- Needed: 200,000 a year, for the foot of a folding walking frame's hinge barrel. The part is the lower bearing for the leg and the thrust face that holds the front frame up.
- Measure from the barrel's lower end face.
- The steel barrel is 30 mm outside and 28 mm inside. Its outside is free for 30 mm up, where a weld begins.
- The leg is anodised tube, 25.4 mm, and turns through about 95°.
- Below, a steel stop fixed to the leg carries the part. Its upper edge is 2.5 mm below the barrel and 2 mm thick, lies against the leg and bears over about 22 mm of its girth.
- Thrust: 1,000 N if someone falls on the front.
- Hands touch it, and so do water and disinfectant.

The part has to keep the leg off the barrel's wall and stand between two steel edges. One nylon (PA6) moulding does both, as a cap with a groove for the barrel.

The groove's inner wall is the bearing: 27.9 mm outside, 25.6 mm bore and 5 mm tall, with a tapered top that leads it into the barrel. The outer skirt reaches 13 mm up the barrel and covers its cut end.

The floor is 2.5 mm thick. Its bore flares slightly and its outer edge has a 2 mm radius, so the stop bears on a band about 1.6 mm wide. Over 22 mm of girth that is some 36 mm², and 1,000 N gives 28 MPa, which nylon bears for the moment of a fall.

The outside is 33.5 mm with 1° of draft, so the ring pulls from a plain mould parted at its rim. It needs no fixing, because barrel and stop trap it.

CAD program (FreeCAD, mm):

```python
"""Sleeve ring. Caps the sleeve's foot, trapped between it and the stop."""

import math

import FreeCAD as App
import Part
from FreeCAD import Vector

PLAY, WIDE_PLAY, DRAFT, TAPER = 0.3, 0.4, 1, 0.12  # the wide play is for the groove round the barrel's outside
CLOSE_PLAY = 0.1  # for the bearing's fit in the barrel
TUBE_D = 25.4
SLEEVE_D = 30
SLEEVE_BORE = 28
CAP_SEAT = 4
CAP_FLOOR = 2.5
SPIGOT_D, CAP_BORE = SLEEVE_BORE - CLOSE_PLAY, TUBE_D + 0.2
CAP_D, CAP_H, CAP_EDGE = 33.5, 15.5, 2


def revolved(*profile):
    """A round piece from its half section, as (radius, height)."""
    points = [Vector(r, 0, z) for r, z in profile]
    face = Part.Face(Part.makePolygon(points + points[:1]))
    return face.revolve(Vector(0, 0, 0), Vector(0, 0, 1), 360)


def cap_body(d, height, floor, edge):
    """The outside of a ring that caps a tube's end at z = 0."""
    foot = d / 2 - height * math.tan(math.radians(DRAFT))
    body = revolved((0, -floor), (foot, -floor), (d / 2, height - floor), (0, height - floor))
    bottom = min(body.Faces, key=lambda f: f.CenterOfMass.z)
    return body.makeFillet(edge, bottom.Edges)


seat, spigot, rim = (SLEEVE_D + WIDE_PLAY) / 2, SPIGOT_D / 2, CAP_H - CAP_FLOOR
groove = revolved((spigot, 0), (seat, 0), (seat + TAPER, rim), (0, rim), (0, CAP_SEAT + 1), (spigot - PLAY, CAP_SEAT + 1), (spigot, CAP_SEAT))
bore = revolved(
    (0, -CAP_FLOOR),
    (CAP_BORE / 2 + TAPER, -CAP_FLOOR),
    (CAP_BORE / 2, 0),
    (CAP_BORE / 2, CAP_SEAT),
    (CAP_BORE / 2 + PLAY / 2, CAP_SEAT + 1),
    (0, CAP_SEAT + 1),
)
cap = cap_body(CAP_D, CAP_H, CAP_FLOOR, CAP_EDGE)
cap = cap.cut(groove)  # its inner wall is the bearing
cap = cap.cut(bore).removeSplitter()

result = cap
Part.show(result)
```
